The hood over a plasma head has a service opening in its flat top, 156 mm wide and 576 mm long, that needs a removable lid in the company's blue. Measured from the opening's centre, M4 threads are set in the hood at ±90 mm across and at 0, ±145 and ±290 mm along. An operator must be able to turn a height knob below, 25 mm to the rear on the centreline, with a 5 mm hexagon key while the lid is shut. A 20 mm guard-switch magnet will be bonded underneath, 175 mm to the front. The hood's top is 300 mm wide, and an exhaust pipe begins 326 mm to the rear. Air beneath is at about 35 °C, with some ozone. Sixty lids a year.

Nothing bears on this lid except a hand, so colour and a clean finish matter most. Acrylic coloured right through, 5 mm thick, comes off the laser with finished edges and needs no paint. It can be bonded to the magnet directly.

The plate is 200 × 620 mm with 4 mm corners. It laps the opening by 22 mm all round, enough for a row of screws outside the edge, and stops 16 mm short of the exhaust pipe.

The ten screw holes are 5 mm for M4. Acrylic grows more than the steel hood: over the 580 mm between end screws, 20 K makes a difference of about 0.7 mm, or 0.35 mm at each end. The 0.5 mm of play to each side takes it without cracking the plate.

A 7 mm hole over the knob admits the key. It is too small for a finger, so height can be set with the guard closed.

The part in FreeCAD (millimetres):

```python
"""Hood lid. The opening's centre is at x = 0, y = -55; y points to the rear, and z = 0 is the hood's top."""

import FreeCAD as App
import Part
from FreeCAD import Vector

BELT_Y = -30
KEY_HOLE = 7
ACRYLIC = 5
LID_W = 200
LID_L = 620
LID_Y = -55
LID_SCREWS = [(x, LID_Y + k * 145) for x in (-90, 90) for k in range(-2, 3)]


def holes(shape, points, d, deep):
    return shape.cut([Part.makeCylinder(d / 2, deep, Vector(x, y, 0)) for x, y in points])


def rounded(wide, high, thick, radius, middle=(0, 0)):
    x, y = middle
    box = Part.makeBox(wide, high, thick, Vector(x - wide / 2, y - high / 2, 0))
    upright = [e for e in box.Edges if e.BoundBox.ZLength > thick / 2]
    return box.makeFillet(radius, upright)


lid = rounded(LID_W, LID_L, ACRYLIC, 4, (0, LID_Y))
lid = holes(lid, LID_SCREWS, 5, ACRYLIC)
lid = holes(lid, [(0, BELT_Y)], KEY_HOLE, ACRYLIC)

result = lid
Part.show(result)
```
